A shaker's tube carrier must move 1.5 mm to either side of its middle without turning or tilting, guided only by four of these parts, which also bear its weight. Each is held at both ends between flat jaws 15 mm long and 30 mm high, which stand 126 mm apart and have two M5 screws on their centreline, 16 mm apart one above the other; the chassis lies 18.5 mm below the jaws' mid-height. With a hand pressing on the carrier, one part bears up to 62 N downward, acting midway between the jaws, and it must let one end swing up to 3 mm to one side for 10,000 hours at 1,800 cycles a minute without grease; four go into each instrument, or 8,000 a year.

About 10⁹ strokes without service rule out anything that slides, so the guide is a flat strip that is soft sideways and stiff on edge. I blank it from hard 301 spring strip, 156 × 30 × 0.8 mm, which suits 8,000 a year.

**Sideways.** Two of the four are straight at one end of the stroke and bend 3 mm to one side. The strip then bends in an S, with 3 × 190,000 × 0.8 × 3 / 126² = 86 MPa at the jaws. This stress grows with thickness, and the force needed grows with its cube; at 0.8 mm each leaf takes at most 190,000 × 30 × 0.8³ × 3 / 126³ = 4.4 N to push over.

**On edge.** The full 30 mm of the jaws carries the weight: 62 × 63 / (0.8 × 30² / 6) = 33 MPa. Together that is 119 MPa, far below the fatigue limit of hard strip.

The four 5.1 mm holes lie in the middle of the clamped ends. Their edges are 5 mm inside the jaws, so the strip bends where it is whole. The holes fit the M5 screws closely, which keeps the leaves aligned during clamping.

The model, in build123d:

```python
"""Leaf, drawn lying flat: in use it stands on edge, with y upright. The origin is midway between the jaws, at their mid-height, on one face."""

from build123d import *

LEAF_FREE = 126
LEAF_H = 30
LEAF_T = 0.8
BAR = 15
CLAMP_PITCH = 16
CLAMP_HOLE = 5.1
CLAMP_R = 2
CLAMP_AT = (LEAF_FREE + BAR) / 2


def pad(sketch, z0, z1, mode=Mode.ADD, draft=0):
    """The sketch, laid at z0 and extruded to z1, toward which it narrows."""
    shape = extrude(sketch, abs(z1 - z0), taper=draft, mode=Mode.PRIVATE)
    add(Pos(0, 0, z0) * (shape if z1 > z0 else shape.mirror(Plane.XY)), mode=mode)


def rounded(w, l, r, x=0, y=0):
    with BuildSketch() as s, Locations((x, y)):
        RectangleRounded(w, l, r)
    return s.sketch


with BuildPart() as p:
    pad(rounded(LEAF_FREE + 2 * BAR, LEAF_H, CLAMP_R), 0, LEAF_T)
    with GridLocations(2 * CLAMP_AT, CLAMP_PITCH, 2, 2):
        Hole(CLAMP_HOLE / 2)

result = p.part
```
